A motor's rear ball bearing must slide along its seat as case and shaft grow apart, without wearing the soft shield around it. This piece is that seat.

- Bearing: 47 mm outside, 14 mm wide, carrying 160 N across.
- Shield: die-cast aluminium, blind bore 51 H6, 17 mm deep.
- Measured from the bore's floor, a wave washer takes the first 2 ± 0.35 mm and the bearing the next 14 mm. The washer clings to the same 47 mm bore.
- The piece must stay fast in the shield from −20 to 100 °C.
- The bearing's bore must lie true to the outside within 0.01 mm.

Steel grows like the bearing's ring, but the liner is thin, and the shield squeezes it less when hot and more when cold. With 4 mm of aluminium round it, a little over a third of each change in grip reaches the bore, which opens by about 0.015 mm at 100 °C and closes by about 0.008 mm at −20 °C. A bare aluminium bore would move two and a half times as much. I turn the liner from C45 tube and grind it inside and out.

Between the 47 mm bearing and the 51 mm bore there is room for a 2 mm wall. What I can choose is the grip. At 100 °C the aluminium opens by about 0.04 mm more than the steel. I make the outside 51.09 h5, which is at least 0.058 mm tight when cold and keeps nearly 0.02 mm when hot.

Pressing it in closes the bore a little, so the bore is honed back to 47 G6 in the shield. That is at least 0.009 mm over the bearing's 47 mm, which makes up for the closing at −20 °C; H6 could nip the bearing there. The length of 16.5 mm covers washer and bearing with 0.5 mm over, and ends short of the mouth. Both ends have 0.5 mm chamfers inside and out, so the liner enters the shield, and the bearing the liner, from either end.

CAD program (CadQuery, mm):

```python
"""Bearing liner. The steel seat in which the rear bearing floats."""

import cadquery as cq

LEAD_IN = 0.5
REAR_BEARING = (20, 47, 14)
LINER_D, LINER_L, LINER_GRIP, LINER_PLAY = 51, 16.5, 0.09, 0.01  # 0.02 of the grip is left at 100 C

bore, rim = (REAR_BEARING[1] + LINER_PLAY) / 2, (LINER_D + LINER_GRIP) / 2

# Its bore closes as it is pressed in, and is honed back to size in the shield
liner = (
    cq.Workplane("XY")
    .circle(rim)
    .circle(bore)
    .extrude(LINER_L)
    .edges("%CIRCLE")
    .chamfer(LEAD_IN)
)

result = liner
```
